Two ball bearings on the 10.01 mm output shaft of an underwater drive stand 7 mm apart, and this part keeps their inner rings at that distance. It turns with them at 167 rpm and passes up to 415 N of thrust from one to the other. The inner rings are 15.1 mm across their faces, with 0.3 mm chamfers at the bore. Round the part stands a fixed sleeve of 13.5 mm bore, also 7 mm long, and the two lengths must agree within 0.02 mm. It runs in the drive's dry interior. 300 a year are needed.

Length is what matters here, so the material should need no coating that would change it. Free-cutting 303 stainless turns cleanly and stays bare. The ring is parted from bar, then faced to 7 mm to match the sleeve within 0.02 mm.

The bore is 10.1 mm, which slides over the 10.01 mm seat. The outside is 13 mm. It stays within the inner rings' faces and clears the fixed sleeve by 0.25 mm all round.

Chamfers of 0.3 mm at the bore leave a bearing face of about 43 mm² at each end. There, 415 N gives under 10 MPa, so the wall could be thinner, but a wider face sits squarer on the rings.

The part in OpenSCAD (millimetres):

```openscad
// Bearing spacer.

$fn = 96;

EDGE = 0.3;  // broken edges
COLLAR_D = 13;
SPACER_BORE = 10.1;
SPACER_L = 7;  // inner and outer spacer are of one length within 0.02

// A ring about the z axis, with the rims of its bore chamfered.
module spacer(bore, d, length) {
    rotate_extrude()
        polygon([
            [bore / 2 + EDGE, 0],
            [d / 2, 0],
            [d / 2, length],
            [bore / 2 + EDGE, length],
            [bore / 2, length - EDGE],
            [bore / 2, EDGE]
        ]);
}

spacer(SPACER_BORE, COLLAR_D, SPACER_L);
```
